Right half of an exercise cycle's drive cover. Datum: crank axis and the cycle's centre plane; (forward, up) in mm.

- Joins the left half at the centre plane. Four 4.2 mm tapping screws come from the left, at (-132, -11), (26, 130), (118, 113) and (136, -111). Their seats end 32 mm right of the plane, the last 41 mm.
- Seat tube: 32 mm square, axis 68 mm behind the crank, leaning back 14 degrees.
- One-piece crank: 16 mm bar, already fitted. Its arm sweeps to 145 mm radius, 70 mm from the plane.
- Flywheel: 410 x 30 mm at (388, 10); it runs out through the cover. Its axle ends 69 mm from the plane.
- Frame plate, outer face at 53 mm, 4 mm thick, with an 8.2 mm hole at (413, 54).
- Front leg: rear face 48 mm ahead of the axle, leaning back 14.5 degrees.
- Frame rail: 25.4 mm square, running forward to the leg. Its top is 160 mm below the crank axis and rises 9.5 degrees forward; its outer face is 41 mm from the plane at the crank and 68 mm at the leg.
- Knocks from shoes, sweat.
- 20,000 a year.

A large, light shell with many openings, at 20,000 a year, suits injection-moulded ABS. The wall is 3 mm, with 1 degree of draft from the centre plane, where the mould parts.

The outside has three levels. It is 50 mm from the plane behind and above the crank and 59 mm around it, 11 mm inside the sweeping arm. Beyond the arm's reach it rises to 73 mm, so that its inner face at 70 mm clears the axle's end.

The crank is already in place, so its arm must pass through the cover. A 65 mm hole lets the cover be threaded over the arm and its bend.

Other openings follow the neighbours: a notch with 2 mm a side for the seat tube, a slot reaching 21 mm from the plane for the flywheel, and a front edge 1 mm short of the leg.

A hollow, slightly tapered peg wedges in the frame plate's hole and holds the front. Four bosses with 3.3 mm pilot holes meet the left half's screw seats.

CAD program (FreeCAD, mm):

```python
"""Right cover. X points forward, Y up and Z out to the right from the centre plane; the crank axis is at (264.25, 250.57)."""

import math

import FreeCAD as App
import Part
from FreeCAD import Vector


def located(x, y, lean=0):
    """A place in the side view, turned by lean."""
    return App.Placement(Vector(x, y, 0), App.Rotation(Vector(0, 0, 1), lean))


FOOT_SPACING = 778
CAP_D = 52
LEG_TUBE = (30, 2)
SEAT_TUBE = (32, 1.5)
FORK_LEAN = 14.5
LEG_HALF = LEG_TUBE[0] / 2
SEAT_X = 124
SEAT_Z = 532
SEAT_LEAN = 14
CRANK_AHEAD, CRANK_BELOW = 68, 307
AXLE_BEHIND, AXLE_HEIGHT = 63, 259
AXLE_PLATE_Y = 49
AXLE_PLATE_T = 4
PEG_AT = (35, 36)
PLATE_HOLE = 8.2
# places in the side view, which is the XY plane of the cover
FORK = located(FOOT_SPACING, CAP_D / 2, FORK_LEAN)
SEAT = located(SEAT_X, SEAT_Z, SEAT_LEAN)
SHELL = SEAT * located(CRANK_AHEAD, -CRANK_BELOW)
AXLE = FORK * located(-AXLE_BEHIND, AXLE_HEIGHT)
COVER_WALL, COVER_DRAFT, COVER_Y, PANEL_Y, NOSE_Y = 3, 1, 50, 59, 73
COVER_CENTRE, COVER_R, COVER_SLOPE = (270, 244), 159, 10.7
RAMP_AT, RAMP_LEAN, RAMP_RUN = (437, 266), 18, 27
PANEL_R, PANEL_LEAN, CRANK_HOLE = 47, 15.5, 65
COVER_HEM = [(187, 103), (193, 81), (258, 92), (260, 86), (727.5, 155, 8), (721, 185)]
WHEEL_SLOT_X, WHEEL_SLOT_Y = 461, 21
COVER_PILOT, COVER_BOSS = 3.3, 18
COVER_SCREWS = [((132, 240), COVER_Y), ((290, 381), COVER_Y), ((382, 364), COVER_Y), ((400, 140), PANEL_Y)]  # driven from the left


def at(place, x=0, y=0):
    point = place.multVec(Vector(x, y, 0))
    return point.x, point.y


def polygon(points):
    return Part.Face(Part.makePolygon(points + points[:1]))


def turned(*corners):
    """A solid about Z from corners (diameter, z)."""
    profile = polygon([Vector(d / 2, 0, z) for d, z in corners])
    return profile.revolve(Vector(0, 0, 0), Vector(0, 0, 1), 360)


def outline(corners, shift=0, z=0):
    """A closed wire at z around corners (x, y) or (x, y, radius), shifted to the left of its path."""
    points = [Vector(corner[0], corner[1], z) for corner in corners]
    turns = []
    for i, corner in enumerate(corners):
        before = (points[i] - points[i - 1]).normalize()
        after = (points[(i + 1) % len(points)] - points[i]).normalize()
        left_before = Vector(-before.y, before.x, 0)
        left_after = Vector(-after.y, after.x, 0)
        miter = (left_before + left_after) * (1 / (1 + left_before.dot(left_after)))
        if len(corner) == 2:
            turns.append([points[i] + miter * shift])
        else:
            radius = math.copysign(corner[2], before.cross(after).z)  # negative in a right turn
            centre = points[i] + miter * radius
            middle = Vector(miter).normalize()
            turns.append([centre - d * (radius - shift) for d in (left_before, middle, left_after)])
    edges = []
    for i, turn in enumerate(turns):
        edges.append(Part.LineSegment(turns[i - 1][-1], turn[0]).toShape())
        if len(turn) == 3:
            edges.append(Part.Arc(*turn).toShape())
    return Part.Wire(edges)


def drafted(corners, height, draft):
    """A solid whose sides lean to the left of its outline: it narrows if that runs counterclockwise."""
    shift = height * math.tan(math.radians(draft))
    return Part.makeLoft([outline(corners), outline(corners, shift, height)], True, True)


def arc_corner(centre, radius, start, sweep):
    """The corner (x, y, radius) that is rounded by an arc."""
    middle = located(*centre, start + sweep / 2)
    return (*at(middle, radius / math.cos(math.radians(sweep / 2))), radius)


def block(place, x, y, radius, height, draft):
    """A block with round corners that narrows away from the centre plane."""
    x, y = x / 2, y / 2
    solid = drafted([(-x, -y, radius), (x, -y, radius), (x, y, radius), (-x, y, radius)], height, draft)
    solid.Placement = place
    return solid


def ramp_block(corners, inset):
    """A block across the cover from corners (x, z), x running up the ramp."""
    profile = polygon([Vector(x + inset / 3, -500, z - inset) for x, z in corners])
    solid = profile.extrude(Vector(0, 1000, 0))
    solid.Placement = located(*RAMP_AT, RAMP_LEAN)
    return solid


def cover_body(inset):
    """A cover as a solid, set in from its outer faces; it runs on below the hem."""
    hub, r = at(SHELL), COVER_R - inset

    # Stepped outer face: panel around the crank, then the ramp up to the nose
    start, sweep = 90 - COVER_SLOPE, 90 + COVER_SLOPE + PANEL_LEAN
    panel = drafted(
        [
            arc_corner(hub, PANEL_R - inset, start, sweep),
            at(located(*hub, start + sweep), PANEL_R - inset, 400),
            at(located(*hub, start), PANEL_R - inset, -400),
        ],
        NOSE_Y - COVER_Y,
        8,
    )
    above_ramp = ramp_block(
        [(-400, PANEL_Y), (0, PANEL_Y), (RAMP_RUN, NOSE_Y), (RAMP_RUN, 100), (-400, 100)], inset
    )
    nose = ramp_block([(0, COVER_Y), (400, COVER_Y), (400, NOSE_Y), (RAMP_RUN, NOSE_Y)], inset)
    steps = (
        Part.makeBox(2000, 2000, COVER_Y - inset, Vector(-1000, -1000, 0))
        .fuse(panel.translated(Vector(0, 0, COVER_Y - inset)))
        .cut(above_ramp)
        .fuse(nose)
    )

    # Plan, cut off along the leg and rounded where the top meets it
    height = NOSE_Y + 1
    top = located(*COVER_CENTRE, -COVER_SLOPE)
    leg_edge = AXLE_BEHIND - LEG_HALF - 1 - inset
    rise = r - top.inverse().multVec(Vector(*at(AXLE, leg_edge), 0)).y
    rise /= math.cos(math.radians(FORK_LEAN + COVER_SLOPE))
    plan = drafted(
        [
            arc_corner(COVER_CENTRE, r, 90 - COVER_SLOPE, 145 + COVER_SLOPE),
            at(located(*COVER_CENTRE, 235), r, 93),
            at(AXLE, leg_edge, -220),
            (*at(AXLE, leg_edge, rise), 9 - inset),
        ],
        height,
        COVER_DRAFT,
    )

    # Lower rear: the arc ends at 225 degrees and two straight sides run down past the hem
    (x, z), (toe, _) = COVER_HEM[:2]
    knee = (x + inset, z + inset / 2)
    arc_end = at(located(*COVER_CENTRE, 225), r)
    rear = polygon(
        [
            Vector(*COVER_CENTRE, 0),
            Vector(*at(located(*COVER_CENTRE, 226), r + 20), 0),
            Vector(150, 65, 0),
            Vector(270, 65, 0),
        ]
    ).extrude(Vector(0, 0, height))
    behind = drafted(
        [
            (2 * arc_end[0] - knee[0], 2 * arc_end[1] - knee[1]),
            (*knee, 0.01),  # all but sharp at the centre plane, the draft rounds it further out
            (2 * toe - x + inset, 59),
            (100, 59),
        ],
        height + 1,
        COVER_DRAFT,
    )
    plan = plan.fuse(rear).cut(behind)

    body = plan.common(steps).removeSplitter().Solids[0]
    if not inset:
        rim = [
            edge
            for face in body.Faces
            if face.BoundBox.ZMin < 1 and face.CenterOfMass.y > COVER_CENTRE[1]
            for edge in face.Edges
            if edge.BoundBox.ZMin > 1
        ]
        body = body.makeFillet(COVER_WALL, rim)
    return body


def below_hem():
    """What is cut away below the hem; it widens toward the centre plane."""
    corners = [(150, 74), *COVER_HEM[2:], (800, 200), (800, 40), (150, 40)]
    widening = (NOSE_Y + 2) * math.tan(math.radians(COVER_DRAFT))
    return Part.makeLoft([outline(corners, 0, NOSE_Y + 1), outline(corners, widening, -1)], True, True)


def cover_shell(crank_hole=CRANK_HOLE, slot=400):
    seat = AXLE_PLATE_Y + AXLE_PLATE_T
    peg = turned(
        (5.2, seat - 6),
        (PLATE_HOLE - 0.1, seat - 6),
        (PLATE_HOLE + 0.4, NOSE_Y - COVER_WALL),
        (4.6, NOSE_Y - COVER_WALL),
    )
    seat_tube = SEAT * located(0, -170)
    wheel = located(WHEEL_SLOT_X + slot / 2, 250)
    leg = AXLE * located(AXLE_BEHIND, -50)
    return (
        cover_body(0)
        .cut(cover_body(COVER_WALL))
        .cut(below_hem())
        .cut(block(seat_tube, SEAT_TUBE[0] + 4, 100, 1, SEAT_TUBE[0] / 2 + 1.5, COVER_DRAFT))
        .cut(Part.makeCylinder(crank_hole / 2, NOSE_Y + 2, Vector(*at(SHELL), -1)))
        .cut(block(wheel, slot, 400, 1, WHEEL_SLOT_Y, COVER_DRAFT))
        .cut(block(leg, 44, 202, 2, NOSE_Y - COVER_WALL, COVER_DRAFT))  # open toward the leg
        .fuse(peg.translated(Vector(*at(AXLE, *PEG_AT), 0)))  # peg in the axle plate
    )


result = cover_shell()
for spot, height in COVER_SCREWS:
    boss = turned(
        (COVER_PILOT + 0.2, -COVER_BOSS),
        (8.4, -COVER_BOSS),
        (9, -COVER_WALL),
        (COVER_PILOT - 0.2, -COVER_WALL),
    )
    result = result.fuse(boss.translated(Vector(*spot, height)))
result = result.removeSplitter()
Part.show(result)
```
